A pyrometer's round rear panel is sealed by a soft, clear film 0.125 mm thick. We want a top layer over it that shows the user where to press and lets his finger feel it.

- Positions are in mm from the panel's centre, as the user sees it. The retaining ring round the panel has a 56 mm opening.
- Key caps under the film, 7 x 6.5 mm: 18 left, 9.5 down; 16 right, 4.5 down; 14.5 right, 14.5 down. They are pressed through the film, which must stay free to stretch there.
- Display: window 36 x 12 mm, 9.5 up, of which the middle 34 x 10 mm is seen.
- Lamp: 3 mm across, 0.5 down.
- Eyepiece collar: 16.9 mm across, 13 down, standing out of the panel.
- Dusty air up to 60 °C, occasional splashes; the film does the sealing.
- 600 a year do not pay for an embossing tool.

Raised rims round the keys would need an embossing tool, so the edges of cut openings guide the finger instead. The layer is polyester, 0.2 mm thick, laser cut and stuck on the sealing film. It can be fully open over the keys, because the film below keeps the splashes out.

Each key opening is 7 x 6.5 mm, the size of the cap beneath, so the finger feels where the cap lies and presses it through the soft film. The display's opening is 36 x 12 mm and leaves 1 mm round the part that is seen. The lamp gets 3.5 mm.

The outside is 55.2 mm, 0.4 mm clear of the retaining ring all round. The collar's hole is 17.4 mm, 0.25 mm clear all round.

The narrowest web lies between lamp and collar: 12.5 − 1.75 − 8.7 = 2.05 mm. That keeps the sheet in one piece when it is lifted and stuck down.

CAD program (FreeCAD, mm):

```python
"""Overlay. From the panel's centre, x runs to the user's left, y up and z away from him.

The face at z = 0 is the one he sees; the face at z = OVERLAY_T is stuck to the film.
"""

import FreeCAD as App
import Part
from FreeCAD import Vector

SIGHT_DROP = 13
LIP_D = 56
COLLAR_D = 16.9
LCD_AT, LAMP_AT, SIGHT_AT = (0, 9.5), (0, -0.5), (0, -SIGHT_DROP)
KEYS = {"set": (18, -9.5), "up": (-16, -4.5), "down": (-14.5, -14.5)}
WINDOW, KEY_CAP, LAMP_VIEW_D = (36, 12, 1.5), (7, 6.5, 1.5), 3.5
OVERLAY_D, OVERLAY_HOLE_D, OVERLAY_T = LIP_D - 0.8, COLLAR_D + 0.5, 0.2


def rounded_box(at, width, height, radius):
    """A box through the ply, centred on a point, with its upright edges rounded."""
    x, y = at
    box = Part.makeBox(width, height, OVERLAY_T, Vector(x - width / 2, y - height / 2, 0))
    upright = [e for e in box.Edges if abs(e.CenterOfMass.z - OVERLAY_T / 2) < 1e-6]
    return box.makeFillet(radius, upright)


# The keypad's top ply: its edges guide the finger, in place of rims embossed in the thin membrane
overlay = Part.makeCylinder(OVERLAY_D / 2, OVERLAY_T)
overlay = overlay.cut(Part.makeCylinder(OVERLAY_HOLE_D / 2, OVERLAY_T, Vector(*SIGHT_AT, 0)))
overlay = overlay.cut(Part.makeCylinder(LAMP_VIEW_D / 2, OVERLAY_T, Vector(*LAMP_AT, 0)))
overlay = overlay.cut(rounded_box(LCD_AT, *WINDOW))
for at in KEYS.values():
    overlay = overlay.cut(rounded_box(at, *KEY_CAP))

result = overlay
Part.show(result)
```
